- One shaft carries a motor's magnet ring, a belt pulley and a brake disc.
- Datum: the pulley's outer face, z = 0.
- Pulley: bore 8 mm, from z = 0 to 16, with a set screw at 3.5. The belt runs at 11.5.
- Ball bearings: 8 × 16 × 5 mm, at z = 18 to 23 and 41.5 to 46.5.
- Magnet ring: bore 26 mm, from z = 28.5 to 36.5.
- Brake disc: D-shaped bore of 8 mm, its flat 3.5 mm from the axis, from z = 48 to 59.5.
- Walls stand at z = -1 and 62.5.
- Load: 0.25 N m at about 2,500 rpm; the brake holds 0.6 N m. The belt pulls with about 50 N.
- Dry and sealed in. 60 yearly.

Stress doesn't decide this shaft: 0.6 N m in 8 mm makes 6 MPa, and the belt's 50 N at 9 mm from the bearing about 9 MPa. Running true does. I turn it in one piece from 316 stainless bar, with the rotor seat and upper journal in one chucking, and the pulley's end in a collet. One piece avoids a joint between rotor seat and shaft.

The shaft is 60 mm long. It steps to 10 mm between the bearings, so each inner ring has a shoulder. The journals are 8.009 mm for a light press; pulley and brake ends are 7.98 mm, so that these parts slide on. A disc of 25.96 mm takes the bonded magnet ring, and a collar of 28 mm, 1 mm thick, sets its height.

Two milled flats, 3.5 mm from the axis, finish it. One is 8 mm long for the pulley's set screw, the other drives the brake disc.

The model, in build123d:

```python
"""Motor shaft. The brief's z = 0 lies at z = 35 here."""

from build123d import *

LEAD_IN = 0.3
TIGHTER = 0.009
SLIDING = 0.02
PULLEY_Z = 35
FLAT = 3.5
FLAT_L = 8
CARRIER_Z = 52
JOURNAL_TOP = 58
SWIVEL_MOTOR, STATOR_Z = (50, 8, 35, 26, 4, 1.6), 63.5  # outside, stack, gap, bore, end winding, bare rim
MOTOR_ROOF = 76.5
BRAKE_Z = 82.5
OUTWARD = (Align.MIN, Align.CENTER)


def half_section(start, outside, inside=()):
    """Half section of a turned piece from its steps (diameter, up to z), with a lead-in on every outer corner that has room for it."""
    def chain(steps):
        floors = [start, *(z for _, z in steps)]
        return [Vector(d / 2, z) for (d, top), low in zip(steps, floors) for z in (low, top)]

    ring = chain(outside) + chain(inside or [(0, outside[-1][1])])[::-1]
    points = []
    for before, here, after in zip(ring[-1:] + ring, ring, ring[1:] + ring):
        back, on = before - here, after - here
        broken = here.X > 0 and on.cross(back).Z > 0 and min(back.length, on.length) > 2.5 * LEAD_IN
        points += [here + back.normalized() * LEAD_IN, here + on.normalized() * LEAD_IN] if broken else [here]
    with BuildSketch(Plane.XZ) as section:
        Polygon(*points, align=None)
    return section.sketch


def shaft_flat(z0, z1):
    with Locations((FLAT, 0, z0)):
        Box(2, 8, z1 - z0, align=(*OUTWARD, Align.MIN), mode=Mode.SUBTRACT)


end = BRAKE_Z + 12.5
with BuildPart() as shaft:
    revolve(half_section(PULLEY_Z, [(8 - SLIDING, CARRIER_Z), (8 + TIGHTER, JOURNAL_TOP), (10, STATOR_Z - 1), (28, STATOR_Z), (SWIVEL_MOTOR[3] - 0.04, STATOR_Z + SWIVEL_MOTOR[1]),
                                    (10, MOTOR_ROOF), (8 + TIGHTER, BRAKE_Z), (8 - SLIDING, end)]), Axis.Z)
    shaft_flat(PULLEY_Z, PULLEY_Z + FLAT_L)
    shaft_flat(BRAKE_Z, end)

result = shaft.part
```
